- Floor of the small gearbox that turns a robot vacuum's side brush at 150 rpm, peak 0.15 N m. It also guides the brush's shaft.
- Datum: top of the chassis floor, z = 0, on the brush's axis; x toward the motor.
- Chassis floor: 2 thick, with a 10.2 hole on the axis and 3.4 holes at (58, 0) and (0, ±17.6).
- Brush shaft: acetal, 6 across; its gear rests at z 1.95. A felt ring against hair bears at z −2.
- Two steel pins, 2 × 16, stand on the chassis floor at x 15 and 28.5. Their gears start at z 1.95 and 5.95, each with a gate mark about 2.4 from its axis.
- Motor above, at x 42: its pinion ends at z 8.7 and must not creep off the shaft.
- The cover above has outside radii of 14.7 at x 0 and 13.2 at x 42.
- Hair, dust and grease. 120,000 pieces a year.

A slow, lightly loaded shaft doesn't need a ball bearing, so the base is its bearing. I mould it in PA6, which runs well against acetal.

The plate is 1.8 thick, which leaves the lowest gears 0.15 of play. A bush 10 across goes down through the chassis floor and ends level with its underside, where the felt ring bears. That gives the 6.2 bore 3.8 of length.

The pins press into 1.98 holes, and the chassis floor closes these from below. A post round the second pin rises to z 5.8 and carries the higher gear. A groove 0.5 deep round the first pin, and a step as deep round the post's top, clear the gate marks.

At x 42 a tube, 5.6 outside and 3.2 inside, stands up to z 7.9. If the pinion creeps, it stops after 0.8 and stays on its shaft.

The outline follows the cover, with three ears for the screws that clamp chassis, base and cover together.

The model, in CadQuery:

```python
"""Side gearbox base."""

import math
import cadquery as cq


def polar(length, angle, start=(0, 0)):
    return start[0] + length * math.cos(math.radians(angle)), start[1] + length * math.sin(math.radians(angle))


def centres(mesh):
    module, pinion, wheel = mesh
    return module * (pinion + wheel) / 2


WALL = 2
THIN_WALL = 1.6
DRAFT = 0.6
RUN = 0.2
CLEAR = 3.4
BOSS = 6.5
PINION_STOP = 8.2
PIN_D = 2
PIN_PRESS = 0.02
FLOOR_Z, FLOOR_TOP = 13.5, 15.5  # chassis floor, in heights above the ground; the model's z = 0 is its top
SIDE_MESHES = [(0.5, 12, 48), (0.5, 12, 42), (0.5, 12, 42)]  # from the brush to the motor
SIDE_SHAFTS = [(sum(centres(m) for m in SIDE_MESHES[:k]), 0) for k in range(4)]
SIDE_SCREWS, SIDE_ROOM_R, SIDE_BASE, SIDE_INSIDE = [(58, 0), (0, 17.6), (0, -17.6)], 13.1, 1.8, 14.1
SIDE_GEAR_W = 3
SIDE_JOURNAL = 6
SIDE_BUSH = 10


def at_height(at, z):
    return cq.Workplane("XY", origin=(at[0], at[1], z))


def link(a, b, width, height):
    """A plate with round ends at a and b, standing on z = 0."""
    middle = ((a[0] + b[0]) / 2, (a[1] + b[1]) / 2)
    angle = math.degrees(math.atan2(b[1] - a[1], b[0] - a[0]))
    return at_height(middle, 0).slot2D(math.dist(a, b) + width, width, angle).extrude(height)


def pinion_stop(body, at, root, end):
    """A tube beyond a motor's pinion, which keeps it on its shaft."""
    tube = at_height(at, root).circle(5.6 / 2).extrude(end - root, taper=DRAFT)
    bore = at_height(at, end).circle(3.2 / 2).extrude(root - end, taper=DRAFT)
    return body.union(tube).cut(bore)


def gate_relief(body, at, pin, face, way):
    """A groove round a gear's pin, or a step on a narrow post, which clears the mark of the gear's gate."""
    groove = at_height(at, face).circle(pin / 2 + 2.4).circle(pin / 2 + 0.7).extrude(0.5 * way)
    return body.cut(groove)


SIDE_STEP = SIDE_GEAR_W + 1  # from one plane of gears to the next


def side_outline(grow=0):
    """The taut outline round the first and the last shaft's rooms."""
    a, ra = SIDE_SHAFTS[0], SIDE_ROOM_R + grow
    b, rb = SIDE_SHAFTS[3], SIDE_ROOM_R - 1.5 + grow
    tangent = math.degrees(math.acos((ra - rb) / math.dist(a, b)))
    return (
        cq.Workplane("XY")
        .moveTo(*polar(ra, tangent, a))
        .threePointArc(polar(ra, 180, a), polar(ra, -tangent, a))
        .lineTo(*polar(rb, -tangent, b))
        .threePointArc(polar(rb, 0, b), polar(rb, tangent, b))
        .close()
    )


base = side_outline(THIN_WALL).extrude(SIDE_BASE)
for x, y in SIDE_SCREWS:
    base = base.union(link((x, y), (x, 0.75 * y) if y else (x - 4.5, y), BOSS, SIDE_BASE))

base = base.union(cq.Workplane("XY").circle(SIDE_BUSH / 2).extrude(FLOOR_Z - FLOOR_TOP))
base = base.union(at_height(SIDE_SHAFTS[2], SIDE_BASE).circle((PIN_D + 2.6) / 2).extrude(SIDE_STEP, taper=DRAFT))
for k in (1, 2):
    base = gate_relief(base, SIDE_SHAFTS[k], PIN_D, SIDE_BASE + (k - 1) * SIDE_STEP, -1)
base = pinion_stop(base, SIDE_SHAFTS[3], SIDE_BASE, SIDE_INSIDE + WALL - PINION_STOP)

for diameter, points in (
    (SIDE_JOURNAL + RUN, SIDE_SHAFTS[:1]),
    (PIN_D - PIN_PRESS, SIDE_SHAFTS[1:3]),
    (CLEAR, SIDE_SCREWS),
):
    holes = at_height((0, 0), -WALL).pushPoints(points).circle(diameter / 2).extrude(SIDE_INSIDE + WALL)
    base = base.cut(holes)

result = base
```
